A crawler track is tightened by pumping grease behind a plunger. Design the cylinder, 200 a year.

Distances run forward from the bulkhead that it pushes against:
- The bulkhead is 20 mm thick, with two M12 × 35 bolts through it, 20 mm to each side of the axis.
- The plunger is 49.9 mm across. Its rear end moves between 35 and 135 mm, and its last 19 mm are a nose only 30 mm across, which leaves the valve's way open when it is right in.
- The plunger carries a cup, 80 mm inside, which slips over the cylinder's front end. At its rearmost the cup's floor comes to 269 mm.
- The grease valve has an M16 × 1.5 thread 10 mm long. It must sit at 45 mm, facing sideways in line with the bolts.
- These must fit: a wiper 50 × 60 × 7, a rod seal 50 × 60 × 7 and a guide ring 50 × 53 × 15.
- The plunger pushes back with up to 31 kN in running, and 60 kN in a jam.
- Damp and mud, -20 to 50 °C.

60 kN on a 50 mm plunger makes 306 bar, so this is a pressure vessel first. I turn it from C45 bar, 75 mm across, which slips into the 80 mm cup. The wall is 12.5 mm. Its thinnest place under pressure is the seal's groove, with 7.5 mm and about 140 MPa.

It is 265 mm long and stays 4 mm off the cup's floor. Even with the plunger right out, 130 mm of it is still inside.

Wiper, seal and guide ring all lie in the mouth, so the bore behind them stands in grease and can't rust. The 4 mm land in front of the seal holds 26 kN with 35 MPa of shear.

The base is 35 mm thick. Its two M12 threads only locate the cylinder, since the push goes straight into the bulkhead. Their holes end 11 mm short of the bore. The valve gets a milled flat, 35 mm from the axis, for its seal, and its thread opens into the bore just above the base.

The model, in CadQuery:

```python
"""Grease cylinder. Wiper, rod seal and guide ring lie in its mouth, so the whole bore stands in grease."""

import cadquery as cq

LEFT, RIGHT = -1, 1
BOTH = (LEFT, RIGHT)
ACCESS_Y = 1035
BULKHEAD_Y = 990
GREASE_D = 75
GREASE_BORE = 50
GREASE_L = 265
GREASE_BASE = 35
GREASE_SCREW = 20
VALVE_D = 16
VALVE_SEAT = 35
WIPER_SEAT, SEAL_GROOVE, GUIDE_GROOVE = (60, 0, 7), (60, 11, 19), (53, 24, 39)  # diameter, and depths from the cylinder's mouth
GREASE_TAP = (19, 24)


valve = ACCESS_Y - BULKHEAD_Y
barrel = (
    cq.Workplane("XY")
    .circle(GREASE_D / 2)
    .extrude(GREASE_L)
    .faces(">Z")
    .workplane()
    .hole(GREASE_BORE, GREASE_L - GREASE_BASE)
)
for d, start, end in (WIPER_SEAT, SEAL_GROOVE, GUIDE_GROOVE):
    barrel = barrel.cut(cq.Workplane("XY", origin=(0, 0, GREASE_L - end)).circle(d / 2).extrude(end - start))
barrel = barrel.faces("<Z or >Z").edges().chamfer(1)

screws = [(s * GREASE_SCREW, 0) for s in BOTH]
barrel = (
    barrel.copyWorkplane(cq.Workplane("XY"))
    .pushPoints(screws)
    .circle(12 / 2)
    .cutBlind(GREASE_TAP[0])  # M12
    .pushPoints(screws)
    .circle(10.2 / 2)
    .cutBlind(GREASE_TAP[1])
)
barrel = barrel.cut(cq.Workplane("XY").box(GREASE_D, GREASE_D, 40).translate((GREASE_D / 2 + VALVE_SEAT, 0, valve)))
barrel = (
    barrel.copyWorkplane(cq.Workplane("YZ", origin=(VALVE_SEAT, 0, valve)))
    .circle(VALVE_D / 2)
    .cutBlind(-(VALVE_SEAT - 10))  # M16 x 1.5
)

result = barrel
```
